This housing closes a robot's elbow gearbox and carries the forearm's rotating journal.

Datum: roll axis at the joint face; x forward, y left, z up (mm).
- Joint: M8 threads at (y, z) (82, 100), (91, −30), (66, −97), (−44, −100), (−72, 65), (−38, 104); 6 mm pins at (12, −97), (−54, 85).
- Journal: angular-contact bearings 70×100×16 at x 62–78 and 105–121, preloaded by a rear locknut with a radial screw; seal 120×140×12 at x 135.
- Countershaft (42, 60): bearing 28×8 at x 51.
- Pinion tip (−1, 81): bearing 19×6 at x 33.
- Pinion bracket: face x 30, centre (78, −1); M5 11 apart, 4 mm pins 28 apart.
- Gears: radius 66 to x 49; round the countershaft 44 to x 30.
- Cable holders, face y −86: M6 at x 24 ± 16.5, z −75, and x 25 ± 16, z 37.
- Tilting moment 220 N·m; oil inside, wash water outside; 400 yearly.

The journal's two bearings decide this part. At 220 N·m over 43 mm between their middles, the moment alone loads each with up to 5.1 kN, so their seats must be stiff and in line. I leave a 27 mm wide shoulder of 90 mm bore between them and bore both seats in one holding. The seats are 0.04 mm under the bearings' size, because aluminium grows more than steel as it warms.

The shape is a bell with a tapering nose, sand-cast nose up round a single core that forms the gear room. About 30 mm of metal surrounds the front bearing, and 8 mm the seal.

The six joint screws sit in deep counterbores that leave 21 mm under their heads, so short screws do. A 26 mm pocket below the axis lets a hex key reach the locknut's radial screw. Fill and drain plugs open on the left side, and flat pads on the right take the cable holders.

CAD program (CadQuery, mm):

```python
"""Roll housing. The origin lies on the elbow's axis: the joint face is at x 127 and the roll axis at z 115, so x is 127 and z 115 more than in the brief."""

import math
import cadquery as cq

Vector = cq.Vector
X, Y, Z = Vector(1, 0, 0), Vector(0, 1, 0), Vector(0, 0, 1)


def polar(r, angle):
    return r * math.cos(math.radians(angle)), r * math.sin(math.radians(angle))


def on(point, way):
    """A place whose z runs along way."""
    return cq.Plane(point, Y if abs(way.x) > 0.99 else X, way)


def pair(centre, way, pitch):
    return [centre + way * (side * pitch / 2) for side in (-1, 1)]


FOREARM_Z = 115
DRAFT = 1.5
STOCK = 3
K5 = 0.01
TIGHT = 0.02
LEAD_IN = 0.5
FLOAT = 0.4
PITCH = {3: 0.5, 4: 0.7, 5: 0.8, 6: 1, 8: 1.25, 10: 1.5, 12: 1.75, 16: 2}
CLEAR = {3: 3.4, 4: 4.5, 5: 5.5, 6: 6.6, 8: 9, 10: 11, 12: 13.5, 16: 18.5}
PLUG_THREAD = 12
PLUG_PITCH = 1.5
PLUG_SPOT = 22
CLAMP_PITCH = 33
BEARINGS = {"626": (6, 19, 6)}


def spun(corners, place):
    """A body of revolution through corners (diameter, z)."""
    body = cq.Workplane("XZ").polyline([(d / 2, z) for d, z in corners]).close().revolve(360, (0, 0, 0), (0, 1, 0))
    return cq.Workplane(obj=body.val().moved(place.location))


def holes(points, out, d, depth, kind="drill"):
    """The cutters of holes that open towards out."""
    corners = [(d, 0), (d, depth)]
    if kind == "tap":
        corners += [(d - PITCH[d], depth), (d - PITCH[d], depth + 2 * PITCH[d])]
    elif kind == "seat":
        corners[:1] = [(d + 2 * LEAD_IN, 0), (d, LEAD_IN)]
    corners = [(0, 0), *corners, (0, corners[-1][1])]
    return cq.Workplane().newObject([spun(corners, on(p, -out)).val() for p in points])


def pocket(low, high):
    low, high = Vector(low), Vector(high)
    return cq.Workplane().box(*(high - low).toTuple(), centered=False).translate(low)


def plug_port(point, out, above, through):
    """Spot face and thread of an oil plug that seats at point."""
    return [holes([Vector(point) + out * above], out, PLUG_SPOT, above), holes([Vector(point)], out, PLUG_THREAD, through)]


def witness(point, out):
    """A drilled spot. At the zero of an axis it lines up with its mate across the joint, well within half a turn of the motor."""
    return holes([point + out], out, 3, 3)


BRACKET_HOLES = [(12, -16), (12, 16)]
SPLIT_X = 127
NOSE_X = 275
HOUSE_RIGHT = -86
BELL_ROWS = [(SPLIT_X - STOCK, -82, 102, -4, 235, 45), (164, -80, 100, 4, 231, 47), (180, -76, 92, 18, 218, 55)]
NOSE_R = (88, 78)
ELBOW_CLAMP = Vector(151, HOUSE_RIGHT, 40)
ELBOW_BRACKET = Vector(152, HOUSE_RIGHT, 140)
ELBOW_BRACKET_TAPS = holes([ELBOW_BRACKET + Vector(-v, 0, u) for u, v in BRACKET_HOLES], -Y, 6, 12, "tap")


def centres(module, a, b):
    return module * (a + b) / 2


LONG_TEETH, INPUT_TEETH = 12, 107
COUNTER_TEETH, ROLL_TEETH = 13, 104
ROLL_AXIS = Vector(0, 0, FOREARM_Z)
COUNTER_AXIS = ROLL_AXIS + Vector(0, *polar(centres(1.25, COUNTER_TEETH, ROLL_TEETH), 55))
MOTOR_AXES = {"roll": COUNTER_AXIS + Vector(0, *polar(centres(0.8, LONG_TEETH, INPUT_TEETH), 154))}
TIP_BEARINGS_X = {"roll": 160, "bend": 149}
TIP_SHEET = 8
TIP_FOOT_AT = Vector(0, 78, 114)
TIP_FOOT = (12, 38)
TIP_FLOOR = TIP_FOOT_AT + X * (TIP_BEARINGS_X["bend"] + TIP_SHEET)
TIP_TAPS, TIP_DOWELS = holes(pair(TIP_FLOOR, Z, 11), -X, 5, 10, "tap"), holes(pair(TIP_FLOOR, Z, 28), -X, 4, 9)


def tip_seat(point, out):
    _, d, width = BEARINGS["626"]
    return [holes([point], out, d - K5, width, "seat"), holes([point - out * width], out, 14, 2.5)]


ROLL_BEARINGS_X, ROLL_SEAL_X = (189, 232), 262
GEAR_ROOM = [(ROLL_AXIS, 71, 178), (COUNTER_AXIS, 45, 160), (COUNTER_AXIS, 17, 178), (MOTOR_AXES["roll"], 17, 161)]  # axis, radius, end
BELL_SCREWS = [(82, 215), (91, 85), (66, 18), (-44, 15), (-72, 180), (-38, 219)]  # y, z
BELL_SCALLOPS = [(2.4, 1.8), (2, 0), (0, 0), (0, 0), (-3, 0), (0, 0)]  # three of the counterbores are opened to the side
BELL_DOWELS, BELL_GRIP, BELL_SHOULDER = [(SPLIT_X, 12, 18), (SPLIT_X, -54, 200)], 21, 56
BELL_MARK = witness(ROLL_AXIS + Vector(NOSE_X - 6, 0, NOSE_R[1] + 1), Z)
BELL_PLUG, BELL_DRAIN = (140, 97, 172), (148, 97, 50)  # the first lies behind the input wheel, and takes a measured fill
BELL_SINKS = [holes([(SPLIT_X + BELL_SHOULDER, y + u, z + v)], X, 16 + 2 * math.hypot(u, v), BELL_SHOULDER - BELL_GRIP) for (y, z), (u, v) in zip(BELL_SCREWS, BELL_SCALLOPS)]
BELL_HOLE_POINTS = [(SPLIT_X - STOCK, y, z) for y, z in BELL_SCREWS]
BELL_HOLES = holes(BELL_HOLE_POINTS, -X, CLEAR[8], BELL_SHOULDER + STOCK)
BELL_HOLDING = holes(BELL_HOLE_POINTS[1::2], -X, 14, STOCK + 6)  # for the heads of the screws that hold it while its joint face is cut
LOCKNUT_RELIEF = holes([ROLL_AXIS + Vector(178, 0, -57)], -X, 26, 9)  # the forearm is turned until a short hex key reaches its locknut's radial screw here
BELL_CUTS = [
    pocket((SPLIT_X - STOCK, -92, -6), (SPLIT_X, 104, 237)), holes(BELL_DOWELS, -X, 6, 9),
    holes([COUNTER_AXIS + X * 178], -X, 28 - K5, 8 + FLOAT, "seat"), holes([COUNTER_AXIS + X * (186 + FLOAT)], -X, 22, 1),
    holes([MOTOR_AXES["roll"] + X * (TIP_BEARINGS_X["roll"] - STOCK)], -X, 28, STOCK), *tip_seat(MOTOR_AXES["roll"] + X * TIP_BEARINGS_X["roll"], -X),
    pocket(TIP_FOOT_AT + Vector(SPLIT_X, -20, -TIP_FOOT[1] / 2 - 1), TIP_FLOOR + Vector(0, TIP_FOOT[0] / 2 + 1, TIP_FOOT[1] / 2 + 1)).edges("|X").fillet(6.5),
    TIP_TAPS, TIP_DOWELS,
    holes([ROLL_AXIS + X * 178], -X, 100 - 2 * TIGHT, ROLL_BEARINGS_X[0] + 16 - 178, "seat"), LOCKNUT_RELIEF,
    holes([ROLL_AXIS + X * (NOSE_X + STOCK)], X, 164, STOCK), holes([ROLL_AXIS + X * NOSE_X], X, 140, NOSE_X - ROLL_SEAL_X, "seat"),
    holes([ROLL_AXIS + X * ROLL_SEAL_X], X, 126, 13), holes([ROLL_AXIS + X * (ROLL_SEAL_X - 13)], X, 100 - 2 * TIGHT, ROLL_SEAL_X - 13 - ROLL_BEARINGS_X[1], "seat"),
    pocket((118, HOUSE_RIGHT - 6, 14), (206, HOUSE_RIGHT, 174)), holes(pair(ELBOW_CLAMP, X, CLAMP_PITCH), -Y, 6, 13, "tap"), ELBOW_BRACKET_TAPS,
    *plug_port(BELL_PLUG, Y, 6, 12),
    holes([BELL_DRAIN], Y, PLUG_THREAD - PLUG_PITCH, 84), *plug_port(BELL_DRAIN, Y, 6, 12)]


def boss(point, way, d, length):
    """A cast boss or recess that narrows along way."""
    return cq.Workplane(obj=cq.Solid.makeCone(d / 2, d / 2 - length * math.tan(math.radians(DRAFT)), length, point, way))


def oblong(x, u0, u1, v0, v1, r):
    """A rounded rectangle for the YZ plane, x out of it."""
    sketch = cq.Sketch().rect(u1 - u0, v1 - v0).vertices().fillet(r).reset()
    return sketch.moved(cq.Location(Vector((u0 + u1) / 2, (v0 + v1) / 2, x)))


def bell_skin():
    part = cq.Workplane("YZ").placeSketch(*(oblong(*row) for row in BELL_ROWS)).loft(ruled=True)
    part = part.union(spun([(0, SPLIT_X - STOCK), (2 * NOSE_R[0] + 2, SPLIT_X - STOCK), (2 * NOSE_R[0], 178), (2 * NOSE_R[1], NOSE_X + STOCK), (0, NOSE_X + STOCK)], on(ROLL_AXIS, X)))
    part = part.union(boss(COUNTER_AXIS + X * 170, X, 42, 24))
    for z0, z1 in ((22, 66), (136, 168)):  # pads for the cable clamp and the cable bracket
        part = part.union(cq.Workplane("YZ").placeSketch(oblong(SPLIT_X - STOCK, HOUSE_RIGHT - 4, -50, z0, z1, 6)).extrude(54, taper=DRAFT))
    keel = cq.Workplane("YZ").placeSketch(oblong(170, -60, 60, 26, 90, 12), oblong(262, -54, 54, 38, 86, 12)).loft()  # keel under the nose
    return part.union(keel)


def bell_room():
    room = spun([(0, 170), (90, 170), (90, 252), (120, 252), (120, NOSE_X + STOCK), (0, NOSE_X + STOCK)], on(ROLL_AXIS, X))
    for axis, r, end in GEAR_ROOM:
        room = room.union(boss(axis + X * (SPLIT_X - STOCK), X, 2 * r + 2, end - SPLIT_X + STOCK))
    return room.cut(boss(MOTOR_AXES["roll"] + X * 179, -X, 25, 179 - TIP_BEARINGS_X["roll"] + STOCK))  # round the long pinion's bearing


def make_roll_housing():
    part = bell_skin().cut(bell_room())
    for cut in (*BELL_CUTS, BELL_HOLES, BELL_HOLDING, *BELL_SINKS, BELL_MARK):
        part = part.cut(cut)
    return part


result = make_roll_housing()
```
